The user switches a small quadcopter on and off with this button and must find it by touch. Heights are from the top of the circuit board, on the button's own axis. A switch 6 mm square has its plunger's end at 4.3; it works at 1.6 N over a stroke of 0.3. The canopy guides the button in a round hole of 9.6 mm, whose collar ends at 8.4 on the inside; the outer surface lies at about 10.6. The button goes in from inside and must not fall out, nor may the canopy ever hold the switch down. Dry outdoor use, 100,000 a year.

A round ABS cap, 9.3 mm across, runs in the 9.6 mm hole with 0.15 mm a side. Its top stands 11.4 above the board, so about 0.8 mm is proud of the canopy, and a power sign sunk 0.25 mm into it tells the finger where it is.

A flange 11.3 mm across keeps it in. Its upper face is at 8.0, which leaves 0.4 mm under the collar, so the canopy cannot press on the switch. A central stem, 2.4 mm at its root, reaches down to the plunger at 4.3.

The cap is hollow, with a top wall of 1.1 mm. Flange, hollow and stem all draw along the axis, so a plain two-part mould makes it.

The model, in FreeCAD:

```python
"""Power button. The top of the circuit board, from which the brief counts heights, is at z = 31 here."""

import math
import FreeCAD as App
import Part
from FreeCAD import Vector

WALL = 1.1
DRAFT = 1
RIB_DRAFT = 0.7
BUTTON_D = 9.3
BUTTON_TOP_Z = 42.4
BUTTON_FLANGE_Z = 39
BOARD_Z = 30
BOARD_T = 1
BOARD_TOP_Z = BOARD_Z + BOARD_T
SWITCH_H = 4.3


def lean(height, draft):
    return height * math.tan(math.radians(draft))


def boss(d, z0, z1, draft=RIB_DRAFT):
    """A round boss or cored hole, d across at z0, narrowing toward z1."""
    height = abs(z1 - z0)
    return Part.makeCone(d / 2, d / 2 - lean(height, draft), height, Vector(0, 0, z0), Vector(0, 0, z1 - z0))


def circles_at(shape, z):
    """The circular edges that lie at height z."""
    return [e for e in shape.Edges if isinstance(e.Curve, Part.Circle) and abs(e.Curve.Center.z - z) < 0.01]


button = boss(BUTTON_D, BUTTON_FLANGE_Z, BUTTON_TOP_Z)
button = button.makeFillet(0.4, circles_at(button, BUTTON_TOP_Z))
button = button.fuse(boss(BUTTON_D + 2, BUTTON_FLANGE_Z, BUTTON_FLANGE_Z - 0.9)).removeSplitter()
button = button.cut(boss(BUTTON_D - 2.2, BUTTON_FLANGE_Z - 0.9, BUTTON_TOP_Z - WALL, DRAFT))
button = button.fuse(boss(2.4, BUTTON_TOP_Z - WALL, BOARD_TOP_Z + SWITCH_H)).removeSplitter()  # stem
ceiling_edge = max(circles_at(button, BUTTON_TOP_Z - WALL), key=lambda e: e.Curve.Radius)
button = button.makeFillet(0.4, [ceiling_edge])

# relief that the finger finds it by
relief_z = BUTTON_TOP_Z - 0.25
ring = Part.makeCylinder(2.7, 0.25, Vector(0, 0, relief_z))
ring = ring.cut(Part.makeCylinder(1.7, 0.25, Vector(0, 0, relief_z)))
ring = ring.cut(Part.makeBox(2.8, 3, 1, Vector(-1.4, 0.5, relief_z - 0.5)))
p1 = Vector(0.5, 0.9, relief_z)
p2 = Vector(0.5, 3.1, relief_z)
p3 = Vector(-0.5, 3.1, relief_z)
p4 = Vector(-0.5, 0.9, relief_z)
slot = Part.Face(Part.Wire([
    Part.LineSegment(p1, p2).toShape(),
    Part.Arc(p2, Vector(0, 3.6, relief_z), p3).toShape(),
    Part.LineSegment(p3, p4).toShape(),
    Part.Arc(p4, Vector(0, 0.4, relief_z), p1).toShape(),
])).extrude(Vector(0, 0, 0.25))
button = button.cut(ring).cut(slot)

result = button
Part.show(result)
```
